- Base frame of a benchtop liquid-handling instrument; 500 a year.
- Datum: x from centre, y from front face, z from bench. Underside z 10, rear face y 276.5, wall tops z 114.5; cover 267 wide inside.
- Feet, M4: x ±112, y 22/260.
- Front: bezel screws x ±120, z 25/103; console wiring between.
- Rear, (x, z): 24 mm shaft holes (-90, 70), (0, 70), (85.7, 51). M4 round the second: R19 at 60/180/290°, R34 at 117/297°; round the third: R29.5 at 27/137/267° (clockwise from +x, front view). Standoffs x -120/40/120, z 88. Arm rests x -47.1/-121, z 102. Inlet cut-out 27.5 x 32 at (-48, 34).
- Floor: bracket x 0/85, y 231; supply 62 x 74 about (-72, 78); board 100 x 66 about (50, 62); M4 earth studs (-40, 205), (-45, 168).
- Sides: cover screws y 100/192, z 18.5; left switch cut-out 19.2 x 22 at y 239, z 35.5.
- Carries 9.4 kg; splashes, mains earth.

Nearly everything is located from the floor and two end walls, so these are one piece: 1.52 mm steel, laser-cut and folded, with no tool to pay for. All holes are cut in the flat, which keeps the three shaft centres true to each other.

Side flanges 16 mm high stiffen the floor and take the cover screws, with 0.2 mm of play to the cover on each side. On the left, a tab rises from the flange to carry the mains switch. The sides are otherwise open, so the supply, board and wiring are easy to reach.

All bends share a 1.5 mm inside radius, and 4.5 mm reliefs free the corners. A 224 x 80 mm window in the front wall passes the console's wiring and leaves metal round the four bezel screws. For the feet, pump studs, cover screws and board, the holes are sized for clinched threads: 5.4 mm for M4, 4.2 mm for M3. The two earth studs are clinched into 4 mm holes. Slotted bridges in the floor hold cable ties.

The part in build123d (millimetres):

```python
"""Chassis."""

from build123d import *

WIDTH, COVER_DEPTH, FLOOR, TOP = 270, 280, 10, 118
DEPTH = COVER_DEPTH - 3.5
SHEET, BEND, COVER_GAP, RELIEF = 1.52, 1.5, 0.2, 4.5
SIDE = WIDTH / 2 - SHEET - COVER_GAP  # outside of the chassis
DECK, REAR, CEILING = FLOOR + SHEET, DEPTH - SHEET, TOP - SHEET  # inner faces
FLANGE, WALL_PLAY = 16, 0.5
FOAM, FOAM_BITE = (WIDTH - 8, 9, 3), 1  # strips under the cover seal on the front and rear walls
COVER_SCREW_Y, COVER_SCREW_Z = (100, 192), 18.5
SWITCH_Y, SWITCH_Z, SWITCH_CUT = 239, 35.5, (22, 19.2)
M3_CLEAR = 3.4
M4_CLEAR = 4.5
CLINCH = {3: (4.2, 6.3, 1.5), 4: (5.4, 7.9, 2)}  # shank, body, height
FEET = [(x, y) for x in (-112, 112) for y in (22, 260)]
FRONT_WINDOW = (224, 80, 68)  # width, height, middle
INLET_X, INLET_Z, INLET_CUT = -48, 34, (27.5, 32)  # IEC 60320 C14
EARTH = [(-40, 205), (-45, 168)]
TIE_AT, TIE_SLOTS, TIE_SLOT = [(-90, 185), (-20, 100)], 8, (3, 5)  # bridges for cable ties
BOSSES = [(x, z) for x in (-120, 120) for z in (25, 103)]
AXIS_Z, SHAFT_HOLE = 70, 24
STANDOFF, STANDOFFS = 30, [(x, 88) for x in (-120, 40, 120)]
BRACKET_Y = REAR - STANDOFF
FOOT_SCREWS = [(x, BRACKET_Y - 14) for x in (0, 85)]
MOTOR_Y = BRACKET_Y - SHEET
HUB_Y = MOTOR_Y + 3
ONE_WAY = (60, 180, 290)
CRANK_X = -90
THROW = 14
CRANK_LONG = 47.5
ARM_LEAN = 29
ARM_BAR = (9.5, 6.35)
ARM_Y = HUB_Y + CRANK_LONG + 1
REST = 10
REST_AT = 42
REST_LEFT = -121
PUMP_X = 0
PUMP_Y = 336
PUMP_TURN = 27
EAR_R = 34
TRACK = 26
TUBE = 8
LOOP = TRACK - TUBE / 2
MOUNT_SCREW_R = 19
VALVE_REACH = 85
VALVE_SCREW_R = 29.5
SUPPLY_AT = (-72, 78)
SUPPLY_HOLES = (74, 62)
SUPPLY_LIFT = 6  # clear of a wet floor
BOARD_AT = (50, 62)
BOARD_HOLES = (100, 66)
UP = (Align.CENTER, Align.CENTER, Align.MIN)
CUT = Mode.SUBTRACT


def rear(x, z, y=DEPTH, turn=0):
    """A place on the rear wall, with z pointing away from the case."""
    return Pos(x, y, z) * Rot(-90, 0, 0) * Rot(0, 0, turn)


def grid(width, height):
    return [(x * width / 2, y * height / 2) for x in (-1, 1) for y in (-1, 1)]


def ring(radius, count, start=0):
    return PolarLocations(radius, count, start).local_locations


def one_way(radius):
    return [Rot(0, 0, angle) * Pos(radius, 0) for angle in ONE_WAY]


PUMP = rear(PUMP_X, AXIS_Z, PUMP_Y, PUMP_TURN)
VALVE_X, _, VALVE_Z = (PUMP * Pos(VALVE_REACH, -LOOP)).position  # in line with the pump's inlet
VALVE_AT = rear(VALVE_X, VALVE_Z, turn=PUMP_TURN + 180)  # port 0, the air vent, faces the pump
DRIVES = [rear(CRANK_X, AXIS_Z, MOTOR_Y, 180), rear(PUMP_X, AXIS_Z, MOTOR_Y, PUMP_TURN + 90), rear(VALVE_X, VALVE_Z, MOTOR_Y, PUMP_TURN + 90)]
ARM_AT = rear(CRANK_X + THROW, AXIS_Z, ARM_Y, ARM_LEAN - 90)
REST_X, _, REST_Z = (ARM_AT * Pos(REST_AT, (ARM_BAR[0] + REST) / 2)).position
RESTS = [rear(x, REST_Z) for x in (REST_X, REST_LEFT)]
PUMP_STUDS = [rear(PUMP_X, AXIS_Z, turn=PUMP_TURN) * p for p in ring(EAR_R, 2, 90)]
VALVE_SCREWS = one_way(VALVE_SCREW_R)
MOUNT_SCREWS = one_way(MOUNT_SCREW_R)
MOUNT_AT = rear(PUMP_X, AXIS_Z)
WALL_SCREWS = [*[VALVE_AT * p for p in VALVE_SCREWS], *[MOUNT_AT * p for p in MOUNT_SCREWS]]
COVER_SCREWS = [Pos(s * SIDE, y, COVER_SCREW_Z) * Rot(0, 90 * s, 0) for s in (-1, 1) for y in COVER_SCREW_Y]
SWITCH = Pos(-SIDE, SWITCH_Y, SWITCH_Z) * Rot(0, -90, 0) * Rot(0, 0, 90)
INLET = rear(INLET_X, INLET_Z, turn=180)
SUPPLY = Pos(*SUPPLY_AT, DECK + SUPPLY_LIFT) * Rot(0, 0, 90)
SUPPLY_POSTS = [SUPPLY * Pos(*p, -SUPPLY_LIFT) for p in grid(*SUPPLY_HOLES)]
BOARD_POSTS = [Pos(*BOARD_AT, FLOOR) * Pos(p) for p in grid(*BOARD_HOLES)]


def pierce(places, diameter):
    """Holes through one thickness of sheet, from either of its faces."""
    with Locations(*places):
        Cylinder(diameter / 2, 2 * SHEET, mode=CUT)


def channel(width, height):
    """Section of sheet folded to a U."""
    with BuildSketch() as section:
        with Locations((0, height)):
            RectangleRounded(width, 2 * height, BEND + SHEET)
            RectangleRounded(width - 2 * SHEET, 2 * (height - SHEET), BEND, mode=CUT)
        Rectangle(width, height, align=(Align.CENTER, Align.MIN), mode=Mode.INTERSECT)
    return section.sketch


with BuildPart() as chassis:
    with BuildSketch(Plane((0, DEPTH / 2, FLOOR), (0, 1, 0), (1, 0, 0))):
        add(channel(DEPTH, CEILING - FOAM[2] + FOAM_BITE - FLOOR))
    extrude(amount=SIDE - WALL_PLAY, both=True)
    chamfer(chassis.edges().filter_by(Axis.Y).group_by(Axis.Z)[-1], 2)
    with Locations(*[(x, DEPTH / 2 + y, FLOOR) for x, y in grid(2 * SIDE, DEPTH)]):
        Box(2 * RELIEF, 2 * RELIEF, 2 * RELIEF, mode=CUT)
    with Locations((0, DEPTH / 2, FLOOR)):
        Box(2 * SIDE, DEPTH - 2 * RELIEF, SHEET, align=UP, mode=CUT)
    with BuildSketch(Plane((0, DEPTH / 2, FLOOR), (1, 0, 0), (0, -1, 0))):
        add(channel(2 * SIDE, FLANGE))
    extrude(amount=DEPTH / 2 - RELIEF, both=True)
    with BuildSketch(Plane(SWITCH)):
        RectangleRounded(SWITCH_CUT[1] + 16, SWITCH_CUT[0] + 14, 3)
    extrude(amount=-SHEET)
    with Locations(SWITCH):
        Box(*SWITCH_CUT[::-1], 2 * SHEET, mode=CUT)
    with Locations(INLET):
        Box(*INLET_CUT, 2 * SHEET, mode=CUT)
    with BuildSketch(Plane.XZ):
        with Locations((0, FRONT_WINDOW[2])):
            RectangleRounded(*FRONT_WINDOW[:2], 8)
    extrude(amount=-SHEET, mode=CUT)
    pierce([drive * Pos(0, 0, DEPTH - MOTOR_Y) for drive in DRIVES], SHAFT_HOLE)
    pierce([*RESTS, *WALL_SCREWS, *[rear(*p) for p in STANDOFFS], *[rear(*p, 0) for p in BOSSES], *[(*p, FLOOR) for p in FOOT_SCREWS]], M4_CLEAR)
    pierce([*PUMP_STUDS, *[(*p, FLOOR) for p in FEET]], CLINCH[4][0])
    pierce([*COVER_SCREWS, *BOARD_POSTS], CLINCH[3][0])
    pierce(SUPPLY_POSTS, M3_CLEAR + 0.2)
    pierce([(*p, FLOOR) for p in EARTH], 4)
    with Locations(*[(*p, FLOOR) for p in TIE_AT]), GridLocations(TIE_SLOTS, 0, 2, 1):
        Box(*TIE_SLOT, 2 * SHEET, mode=CUT)

result = chassis.part
```
